Design the outer skin of the lid of a delivery robot's goods cabin. Datum: in the plane of the top face, midway between its sides and 164.5 behind the front of the rim's opening; x to the robot's left, v rearward in that plane, depths downward, mm.

The opening in the rim is 347 wide and runs from v = −164.5 to 152, with bulging sides. A ledge 9 deep carries a soft foam seal 5 thick, from 3.5 to 11.5 inside the opening's edge; squeeze it by about a third. A separate plastic liner, a shallow tray with a 2 mm floor, closes the underside. Its floor's upper face is 10 deep, its side wall 19 to 21 inside the lid's edge, and it may be bonded.

Through the liner, 2.9 screws hold the hinge arm at (±16, 103) and (±16, 121), and the lock's keeper at (−63, −121.5) and (−49, −121.5).

The hinge line is at v = 176, 16.5 deep. People lean on the shut lid with 200 N, and push the open one back with 50 N at its front edge. Fingers may get caught at the rear edge. 1,000 a year.

Leaning decides the structure. 200 N in the middle of a 313 mm span is 15.7 N m, and a plain 2.5 mm skin would see 44 MPa, about what PC-ABS stands. So I mould a grid of 1.6 mm ribs under the skin, down to the liner, and bond the two into one box; the liner's floor then sees about 3 MPa.

Ten ribs run front to rear, six of them close together above the hinge arm, where the push on the open lid comes in. Six run across. At 1.6 mm on a 2.5 mm skin, they may leave faint sink marks on top.

Fourteen bosses take the screws: eight for the liner, four for the arm, two for the keeper. Their holes stop 1.8 mm below the show face.

A 2 mm lip reaches 5.7 mm deep, which squeezes the foam to 3.3 mm. The edge leaves a 1.7 mm gap all round, and its lower corner is broken for the sake of fingers. Its upper corner would be sharp, at about 71°, and at the rear it sweeps back over the rim as the lid opens, in the middle at most 14 mm above it, where it can catch a finger. So I round it by 0.5 mm all round.

The part in build123d (millimetres):

```python
"""Lid."""

import math
from build123d import *

PILOT = {2.9: 2.3, 3.9: 3.1}  # holes for thread-forming screws
BOSS_D = 6.1
LID_HALF, LID_MID, LID_FRONT, LID_REAR, LID_FULL = 172, 15, -163, 150.5, (2.7, 3.65)
LID_WALL = 2.5
LID_EDGE = 0.8
LID_ROUND = 0.5  # the upper edge sweeps over the rim, where fingers may be
RIB_XS, RIB_VS, RIB_T = (5, 16, 27, 72, 122), (-88, -45, 0, 36, 76, 112), 1.6
LINER_INSET = 19
LINER_TOP = -10
LINER_WALL = 2
LINER_BOSS_ANGLES = (-55, -16, 20, 50)
LIP_INSET = 5
LIP_W = 2
LIP_Z = -5.7
ARM_SCREWS = [(x, v) for x in (16, -16) for v in (121, 103)]
LOCK_X = -56
KEEPER_V = -132.5
KEEPER_FOOT = 22
KEEPER_PITCH = 14
UP = (Align.CENTER, Align.CENTER, Align.MIN)
DOWN = (Align.CENTER, Align.CENTER, Align.MAX)
SIDES = (1, -1)


def sin(degrees):
    return math.sin(math.radians(degrees))


def cos(degrees):
    return math.cos(math.radians(degrees))


KEEPER_SCREWS = [(LOCK_X + s * KEEPER_PITCH / 2, KEEPER_V + KEEPER_FOOT / 2) for s in SIDES]


def plan_point(angle, half, length, middle, full, inset=0.0, lean=0.0):
    """A point of a bulging square, moved inward by inset."""
    c, s = cos(angle), sin(angle)
    r = (abs(c) ** full + abs(s) ** full) ** (-1 / full)
    u, v = r * c, r * s
    normal = Vector(math.copysign(abs(u) ** (full - 1), u) / half, math.copysign(abs(v) ** (full - 1), v) / length).normalized()
    return Vector((half - lean * abs(v)) * u, middle + length * v) - normal * inset


def plan(half, front, rear, middle, full, inset=0.0, lean=0.0):
    """The outline of a shell seen from above: a front and a rear half that meet at y = middle."""
    fulls = full if isinstance(full, tuple) else (full, full)
    halves = []
    for start, length, n, way in ((180, front, fulls[0], -1), (0, rear, fulls[1], 1)):
        points = [plan_point(start + 180 * k / 16, half, length, middle, n, inset, lean) for k in range(17)]
        step = (length - inset) * math.pi / 16
        ends = [Vector(-way * lean / length, way) * step, Vector(-way * lean / length, -way) * step]
        halves.append(Edge.make_spline(points, ends, parameters=list(range(17)), scale=False))
    return Face(Wire(halves))


def lid_plan(inset=0.0):
    return plan(LID_HALF, LID_MID - LID_FRONT, LID_REAR - LID_MID, LID_MID, LID_FULL, inset)


def prism(outline, *rows):
    """A solid through the rows (z, inset) of an outline, straight from each to the next."""
    with BuildPart() as body:
        loft([Pos(0, 0, z) * outline(inset) for z, inset in rows], ruled=True)
    return body.part


def liner_bosses():
    spots = [plan_point(a, LID_HALF, LID_REAR - LID_MID if a > 0 else LID_MID - LID_FRONT, LID_MID, LID_FULL[a > 0], LINER_INSET + 11) for a in LINER_BOSS_ANGLES]
    return [(s * p.X, p.Y) for p in spots for s in SIDES]


def lid_ribs():
    """A grid down to the liner. Bonded to it, skin and liner are one box, which bears a person who leans on it."""
    runs = [Location((s * x, 0), 90) for x in RIB_XS for s in SIDES] + [Location((0, v), 0) for v in RIB_VS]
    with BuildPart() as ribs:
        for run in runs:
            with BuildSketch(Plane.XY.offset(-LID_WALL)):
                with Locations(run):
                    Rectangle(2 * LID_HALF, RIB_T)
            extrude(amount=LINER_TOP + LID_WALL, taper=1)
        add(prism(lid_plan, (LINER_TOP - 1, LINER_INSET + LINER_WALL + 2.9), (-1, LINER_INSET + LINER_WALL + 0.4)), mode=Mode.INTERSECT)
    return ribs.part


screws = liner_bosses() + ARM_SCREWS + KEEPER_SCREWS
with BuildPart() as lip:
    add(prism(lid_plan, (LIP_Z, LIP_INSET + 0.1), (-1, LIP_INSET)))
    add(prism(lid_plan, (LIP_Z - 1, LIP_INSET + LIP_W - 0.1), (0, LIP_INSET + LIP_W)), mode=Mode.SUBTRACT)
with BuildPart() as lid:
    add(prism(lid_plan, (-LID_WALL, 0.9 + LID_EDGE), (LID_EDGE - LID_WALL, 0.6), (0, 0)))
    fillet(lid.faces().sort_by(Axis.Z)[-1].edges(), LID_ROUND)
    add(lip.part)  # presses the seal
    add(lid_ribs())
    with Locations(*[(x, v, -LID_WALL) for x, v in screws]):
        Cone(BOSS_D / 2 - 0.15, BOSS_D / 2, -LID_WALL - LINER_TOP, align=DOWN)
    with Locations(*[(x, v, LINER_TOP) for x, v in screws]):
        Cylinder(PILOT[2.9] / 2, 0.7 - LID_WALL - LINER_TOP, align=UP, mode=Mode.SUBTRACT)

result = lid.part
```
